The housing round a robot's camera tower is open at the front, and one upright stands at each side of that opening. It joins two horizontal aluminium ribs whose facing surfaces are 2,702 mm apart, the lower one 411 mm above the floor. A middle rib meets its rear face at 1,730 mm, and a thin side sheet lies along its inner face. All of these are welded to it, and the ribs close both its ends. The space at each corner is about 45 × 45 mm. Somebody may lean on the upright with 250 N at 1.2 m above the floor. The finished frame is powder-coated and stays indoors; 200 uprights are needed each year.

The upright is a long beam held at both ends. A person leaning 789 mm above its foot bends it with 250 × 0.789 × 1.913/2.702 = 140 Nm. Square tube of 40 × 40 × 3 mm, with its outer corners rounded to 3 mm, has a section modulus of 4,950 mm³, so the stress is 28 MPa, low enough even for welded 6063-T6.

An open angle of the same weight would twist when pushed off its centre. A closed tube does not, and its flat faces give the ribs and the side sheet something square to weld to.

It is stock tube, sawn to 2,702 mm, so it needs no die and hardly any work. The one feature is a 6.5 mm hole in one wall, 60 mm above the foot. The ribs seal both ends, and without that vent the heated air would blow out through the last weld.

The model, in build123d:

```python
"""Upright. Its foot is at z = 0, on the lower rib, 411 mm above the floor; the front is towards -Y."""

from collections import defaultdict
from build123d import *

WALL = 6.35
PITCH = {3: 0.5, 4: 0.7, 5: 0.8, 6: 1, 8: 1.25, 10: 1.5, 12: 1.75}
FRONT = (0, -1, 0)
STANDING = (Align.CENTER, Align.CENTER, Align.MIN)
DECK_Z = 405
SHROUD_TOP = 3120
RIB_Z = (DECK_Z, 1730, SHROUD_TOP - WALL)
UPRIGHT = 40


def hole(d, start, way, depth, tap=False, blind=False, sink=0):
    return dict(d=d, at=tuple(start), way=tuple(way), depth=depth, tap=tap, blind=blind, sink=sink)


def drill(listed):
    """Drilled, tapped and countersunk holes; a blind thread has its core drilled three pitches deeper."""
    alike = defaultdict(list)
    for h in listed:
        alike[h["d"], h["depth"], h["tap"], h["blind"], h["sink"]].append(Plane(origin=h["at"], z_dir=h["way"]))
    for (d, depth, tap, blind, sink), mouths in alike.items():
        with Locations(*mouths):
            Cylinder(d / 2, depth, align=STANDING, mode=Mode.SUBTRACT)
            if blind:
                core, end = (d - PITCH[d], depth + 3 * PITCH[d]) if tap else (d, depth)
                Cylinder(core / 2, end, align=STANDING, mode=Mode.SUBTRACT)
                with Locations((0, 0, end)):
                    Cone(core / 2, 0, 0.3 * core, align=STANDING, mode=Mode.SUBTRACT)
            if sink:
                Cone(sink / 2, d / 2, (sink - d) / 2, align=STANDING, mode=Mode.SUBTRACT)


UPRIGHT_LEN, UPRIGHT_WALL = RIB_Z[2] - RIB_Z[0] - WALL, 3


def upright_holes():
    return [hole(6.5, (0, UPRIGHT / 2, 60), FRONT, UPRIGHT_WALL)]  # vent


with BuildPart() as p:
    with BuildSketch():
        RectangleRounded(UPRIGHT, UPRIGHT, 3)
        Rectangle(UPRIGHT - 2 * UPRIGHT_WALL, UPRIGHT - 2 * UPRIGHT_WALL, mode=Mode.SUBTRACT)
    extrude(amount=UPRIGHT_LEN)
    drill(upright_holes())

result = p.part
```
